Six 7 mm cables leave a box on top of a robot's forearm and drop to three motors at its tail. They need protection from knocks and swarf. Datum: the elbow axis, with x toward the wrist and z up. The cables run back at z = 230 mm and turn down between x = -375 and -491 mm, up to 66 mm to one side of the middle. They end in the motors' plugs, at z = 114, 9 and -96 mm. The motor frame below is 156 mm wide and narrows slightly to the rear. It has M6 threads in each side at x = -321 and -302 mm, z = 168 mm.

The whole tail swings between two arm beams 176 mm apart, and past a hub whose nearest point is 550 mm from the elbow axis. Nothing may touch either. A fitter must be able to lift the guard off without unplugging a cable. We need 300 a year.

An upside-down channel covers the cables from above and, down to z = 155 mm, on both sides, and lifts straight off once four screws are out. Below its sides the cables run on beside the motors, the longest for about 250 mm, and the guard alone would leave them bare there. So I ask the harness's designer for a polyamide spiral wrap on each drop, 1.5 mm thick and wound close, from its plug to 20 mm up inside the guard. It makes the cable 10 mm thick, which leaves about 10 mm to the guard's side. It goes on with the cable plugged in, before the robot runs. I laser it from 3 mm 5052 aluminium and fold it twice, with 3 mm inside radii.

Inside it is 155.7 mm wide, a close fit on the frame. Outside it measures 161.7 mm, so 7 mm remain to each beam, and low button heads still pass. The roof's underside is at z = 245 mm, about 11 mm above the cables.

The rear edge slopes. At its foot it reaches x = -500 mm, past the last cable. Carried up square, its top corner would be 558 mm from the elbow and strike the hub. Cut back to about -474 mm at the roof, the corner stays at 535 mm. The price is that the last cable's bend shows at the open rear, by about 10 mm past the sides and, seen from above, 20 mm past the roof. The guard doesn't protect it there, so that cable's wrap goes on round the bend until it is under the roof. Bent at a radius of 28 mm and wrapped, the cable reaches 538 mm from the elbow, and clears the hub by 12 mm. The model still lacks all these wraps. The holes are 7.5 mm, for the spread of folding.

The part in CadQuery (millimetres):

```python
"""Cable guard."""

import cadquery as cq

FRAME = (-78, 78, -245, 210)  # y, z
GUARD_SIDE = [(-500, 155), (-292, 155), (-292, 242), (-474, 242)]
GUARD_TOP, GUARD_T, GUARD_HOLES = 248, 3, [(-321, 168), (-302, 168)]

GUARD_HALF = FRAME[1] - 0.15

outer = (
    cq.Workplane("XY", origin=(-520, 0, 100))
    .box(240, 2 * (GUARD_HALF + GUARD_T), GUARD_TOP - 100, centered=(False, True, False))
    .edges("|X and >Z")
    .fillet(6)
)
inner = (
    cq.Workplane("XY", origin=(-520, 0, 90))
    .box(240, 2 * GUARD_HALF, GUARD_TOP - GUARD_T - 90, centered=(False, True, False))
    .edges("|X and >Z")
    .fillet(3)
)
side = (
    cq.Workplane("XZ")
    .polyline(GUARD_SIDE[:2] + [(x, GUARD_TOP + 1) for x, _ in GUARD_SIDE[2:]] + GUARD_SIDE[3:])
    .close()
    .extrude(99, both=True)
    .edges("|Y and <Z")
    .fillet(6)
)
holes = cq.Workplane("XZ").pushPoints(GUARD_HOLES).circle(7.5 / 2).extrude(99, both=True)

guard = outer.cut(inner).intersect(side).cut(holes)

result = guard
```
